The underside of our servo needs a cover over its electronics. Measure from the centre of the base, x toward the motor, z up, in mm. The cover fills z0 to z7.5 under a black anodised aluminium body, 40×20, and shows beside it. The body's lip, 38.8×18.8 with R1.7 corners, comes down to z6.5.

Four M2×8 screws at ±17.6, ±7.6, heads ø4×1.6, go up into threads starting at z6.5 and must not stand out. The cover supports a circuit board's ears at z6.5, between x−13.3 and x1.2, out to y±9.3. The motor, ø17 at x10.2, reaches z3.2; its live tags at y±6 reach z1.8, over a 0.2 insulating film. At the −x end a rubber grommet, 6 wide with a groove 1.3 long, is squeezed between z2.5 and the body at z7.55. No gear loads. Dust, no water. 10,000 a year.

It must match the body it sits against, and 10,000 a year is few for a casting die that would still leave the seam to machine. So it is milled from 6061-T6 flat bar and anodised black.

The live tags set the floor: 1 mm thick, it leaves 0.6 mm between them and the film. Screw heads sit in corner recesses 1.7 deep, which reach above that floor. The room is therefore stepped, with its corners cut 5.2 mm above z 2.5 and 6.6 mm in the well below, so that metal stays round each recess.

A rebate 1 mm deep takes the body's lip with 0.05 play a side, and its ledge carries the board's ears. The end wall is 1.2 mm, to suit the grommet's groove, with a notch 6 wide open at the top. The cover closes over the grommet with the lead already through it.

The part in CadQuery (millimetres):

```python
"""Bottom cover."""

import cadquery as cq

LENGTH = 40
WIDTH = 20
CORNER_R = 1
Z_LOW_SEAM = 7.5
BASE_BEVEL = 0.3
SCREW_X, SCREW_Y, RECESS_R, RECESS_DEPTH = 17.6, 7.6, 2.1, 1.7
LIP_INSET, LIP_H, LIP_R, LIP_PLAY = 0.6, 1, 1.7, 0.05  # stepped seams, play a side
WALL = 1.2
FLOOR_T = 1
ROOM_CUT, WELL_CUT, ROOM_R, Z_WELL = 5.2, 6.6, 3.2, 2.5  # corners left standing for the screws
Z_LOW_LIP = Z_LOW_SEAM - LIP_H
M2 = (2, 0.4, 1.6, 2.2, 4, 1.6)
RELIEF_W = 6
CASE_SCREWS = [(sx * SCREW_X, sy * SCREW_Y) for sx in (-1, 1) for sy in (-1, 1)]


def level(z):
    return cq.Workplane("XY", origin=(0, 0, z))


def body(z, height):
    return level(z).rect(LENGTH, WIDTH).extrude(height).edges("|Z").fillet(CORNER_R)


def lip(z, height, play=0.0):
    return (
        level(z)
        .rect(LENGTH - 2 * (LIP_INSET - play), WIDTH - 2 * (LIP_INSET - play))
        .extrude(height)
        .edges("|Z")
        .fillet(LIP_R + play)
    )


def crown(height):
    """The base: the body's outline less a recess for each screw head."""
    side = WIDTH - 2 * (SCREW_Y - RECESS_R)
    recesses = (
        level(0)
        .rarray(LENGTH, WIDTH, 2, 2)
        .rect(side, side)
        .extrude(height)
        .edges("|Z")
        .fillet(RECESS_R)
    )
    return level(0).rect(LENGTH, WIDTH).extrude(height).cut(recesses)


def room(z, height, cut):
    """The inside of the walls, with its corners cut off."""
    return (
        level(z)
        .rect(LENGTH - 2 * WALL, WIDTH - 2 * WALL)
        .extrude(height)
        .edges("|Z")
        .chamfer(cut)
        .edges("|Z")
        .fillet(ROOM_R)
    )


cover = (
    crown(RECESS_DEPTH)
    .faces("<Z")
    .edges()
    .chamfer(BASE_BEVEL)
    .union(body(RECESS_DEPTH, Z_LOW_SEAM - RECESS_DEPTH))
)

# Rebate, wiring room, a well that clears the screw recesses, and the lead's notch
cover = (
    cover.cut(lip(Z_LOW_LIP, LIP_H, LIP_PLAY))
    .cut(room(Z_WELL, Z_LOW_LIP - Z_WELL, ROOM_CUT))
    .cut(room(FLOOR_T, Z_WELL - FLOOR_T, WELL_CUT))
    .cut(
        level(Z_WELL)
        .center(-LENGTH / 2, 0)
        .box(4 * WALL, RELIEF_W, Z_LOW_SEAM - Z_WELL, centered=(True, True, False))
    )
)

result = cover.cut(
    level(0).pushPoints(CASE_SCREWS).circle(M2[3] / 2).extrude(Z_LOW_SEAM)
)
```
